A 1.1 kW pump motor cools itself with a fan on the rear end of its shaft. The fan draws air through a grille behind it and throws it outward, and a cover turns the air forward along the motor.
- Shaft: 14 mm, with a flat 5.5 mm from the axis. The flat's step is the stop and the datum. A circlip sits 13.2 mm behind it.
- Cover: about 115 mm square inside at the fan, with large corner radii; the grille is 47.5 mm behind the datum.
- Speed: up to 4,000 rpm, changing often.
- It must not rattle on the shaft.
- Damp plant rooms; 20,000 a year.

Radial blades on a disc throw air outward and come straight out of a two-part mould, so it is moulded in PA6-GF30.

The disc is 104 mm across and 2.5 mm thick, which leaves more than 5 mm to the cover's flat sides and more in its corners for the air to turn forward. Seven blades reach 30 mm from the datum. They are cut back towards the middle so that air can enter. At 4,000 rpm the rim moves at 22 m/s. Fillets of 1.25 mm spread the load where blades, hub and disc meet.

The hub is 13 mm long, leaving 0.2 mm to the circlip. Its bore needs draft, and a tapered bore would rock on a straight shaft. Six straight ribs inside it are therefore 0.08 mm tight on the diameter and crush as the fan goes on. Two of them bear on the flat and take out the rattle.

The part in FreeCAD (millimetres):

```python
"""Fan."""

import FreeCAD as App
import Part
from FreeCAD import Vector
from math import radians, tan

TIGHT = 0.04
FAN_BORE = 14
FAN_FLAT = 5.5
FAN_HUB = 13
FAN_D = 104
FAN_T = 2.5
ORIGIN = Vector(0, 0, 0)
X = Vector(1, 0, 0)
Z = Vector(0, 0, 1)


def boss(d, start, end, angle=1.5):
    """A drafted round: d across at start, widening down toward end."""
    height = start - end
    return Part.makeCone(d / 2 + height * tan(radians(angle)), d / 2, height, Vector(0, 0, end))


def fan_bore(play, taper=0):
    """The D-shaped bore, narrowing upward by the taper angle."""
    radius = FAN_BORE / 2 + play
    flat = FAN_FLAT + play
    inset = FAN_HUB * tan(radians(taper))
    if taper:
        bore = Part.makeCone(radius, radius - inset, FAN_HUB)
    else:
        bore = Part.makeCylinder(radius, FAN_HUB)
    side = Part.Face(Part.makePolygon([
        Vector(flat, -FAN_BORE, 0),
        Vector(FAN_BORE, -FAN_BORE, 0),
        Vector(FAN_BORE, -FAN_BORE, FAN_HUB),
        Vector(flat - inset, -FAN_BORE, FAN_HUB),
        Vector(flat, -FAN_BORE, 0),
    ]))
    return bore.cut(side.extrude(Vector(0, 2 * FAN_BORE, 0)))


# drafted blades
middle = FAN_D / 4 + 3
half_length = (FAN_D / 2 - 9) / 2
half_width = 2.2 / 2
inset = 30 * tan(radians(0.75))
blade = Part.makeWedge(
    middle - half_length, 0, -half_width,
    -half_width + inset, middle - half_length + inset,
    middle + half_length, 30, half_width,
    half_width - inset, middle + half_length - inset,
)
blade.rotate(ORIGIN, X, 90)
blades = Part.makeCompound([blade.rotated(ORIGIN, Z, i * 360 / 7) for i in range(7)])

# the half turn keeps the cone's seam between two blades
hollow = Part.makeCone(12, 34, 31 - FAN_HUB, Vector(0, 0, FAN_HUB)).rotated(ORIGIN, Z, 180)
blades = blades.cut(hollow)

disc = boss(FAN_D, FAN_T, 0)
hub = boss(FAN_BORE + 5, FAN_HUB, 0, 1)
part = disc.multiFuse([hub] + blades.Solids).removeSplitter()

# where blades, hub and disc meet; the long edge is the rim of the disc
roots = [
    e for e in part.Edges
    if FAN_T - 0.01 < e.CenterOfMass.z < FAN_HUB - 1 and e.Length < FAN_D
]
part = part.makeFillet(FAN_T / 2, roots)

# straight crush ribs in the drafted bore grip the shaft
rib = Part.makeBox(3, 1, FAN_HUB, Vector(FAN_BORE / 2 - 1.5, -0.5, 0))
ribs = [rib.rotated(ORIGIN, Z, 30 + i * 60) for i in range(6)]
part = part.cut(fan_bore(0.25, 0.6).cut(ribs))
part = part.cut(fan_bore(-TIGHT))

result = part
Part.show(result)
```
